A robot's screen mast is a folded steel channel, open to the rear and 196 mm wide inside, and this part closes it over the cables. Heights count from the steel deck: a rubber mat ends at 6 mm, and the sheet that roofs the mast has its underside at 874 mm. Inside, brackets offer M4 threads 60 mm either side of the middle at 86, 286, 486 and 686 mm, and a cross bar offers two more, 80 mm either side, at 866 mm, all 2 mm in from the channel's rear edges. The brackets are 195.4 mm wide, and screws through the channel's sides draw its walls in onto them. Fitters take the cover off for cable work, and we make 200 a year.

The threads lie 2 mm inside the channel's edges, so a flat 2 mm sheet finishes flush with them. It carries no load and needs no folds. I use S235 with a powder coat, laser-cut.

The width is 194.6 mm, 0.7 mm less than the channel as folded on each side. At the brackets the screws draw the channel's walls in by 0.3 mm each, so 0.4 mm a side is left there. That is still room for the paint and for the spread of the channel's bends, so the cover can be taken out without scraping. It runs from 6.5 to 873.5 mm, half a millimetre clear of the mat and of the roof.

Ten 4.5 mm holes match the threads. Four pairs are 200 mm apart, close enough to keep a long thin sheet from rattling, and the pair at the top holds the end just under the roof. All the screws are on the outside, so one fitter can open the mast without touching the screen. The corners have a 1 mm radius.

The part in CadQuery (millimetres):

```python
"""Mast back, drawn lying flat: y is the height above the steel deck, x runs across from the middle, and z = 0 is the face that lies on the brackets."""

import cadquery as cq

SIDES = (-1, 1)  # left, right
CLEAR = {3: 3.4, 4: 4.5, 5: 5.5, 6: 6.6, 8: 9, 10: 11, 12: 13.5}
RIM_TOP = 357
COVER_T = 3
MAT_T = 3
DECK_TOP = RIM_TOP - COVER_T
MAST_W = 200
MAST_TOP = 1082
MAST_T = 2
MAST_H = MAST_TOP - DECK_TOP
BRACKET_FIRST, BRACKET_PITCH, BRACKET_COUNT = 86, 200, 4
BRACKET_LEVELS = [BRACKET_FIRST + k * BRACKET_PITCH for k in range(BRACKET_COUNT)]
BACK_SCREW_Y = 60
BRACKET_PLAY, BACK_PLAY = 0.3, 0.4  # each side, for the coat and the bends; the screws draw the column's thin flanges onto the brackets
NECK_H = 148
TIE_H = 16
TIE_SCREW_Y = 80
TIE_Z = NECK_H - MAST_T - TIE_H / 2

MAT_PLAY = 0.5
INSIDE_Y = MAST_W / 2 - MAST_T
BRACKET_Y = INSIDE_Y - BRACKET_PLAY
BACK_FOOT, BACK_TOP = RIM_TOP + MAT_T + MAT_PLAY - DECK_TOP, MAST_H + NECK_H - MAST_T - 0.5
BACK_SCREWS = [(s * BACK_SCREW_Y, z) for z in BRACKET_LEVELS for s in SIDES] + [(s * TIE_SCREW_Y, MAST_H + TIE_Z) for s in SIDES]

back = (
    cq.Workplane("XY", origin=(0, BACK_FOOT, 0))
    .box(2 * (BRACKET_Y - BACK_PLAY), BACK_TOP - BACK_FOOT, MAST_T, centered=(True, False, False))
    .edges("|Z")
    .fillet(1)
    .faces(">Z")
    .workplane(origin=(0, 0, 0))
    .pushPoints(BACK_SCREWS)
    .hole(CLEAR[4])
)

result = back
```
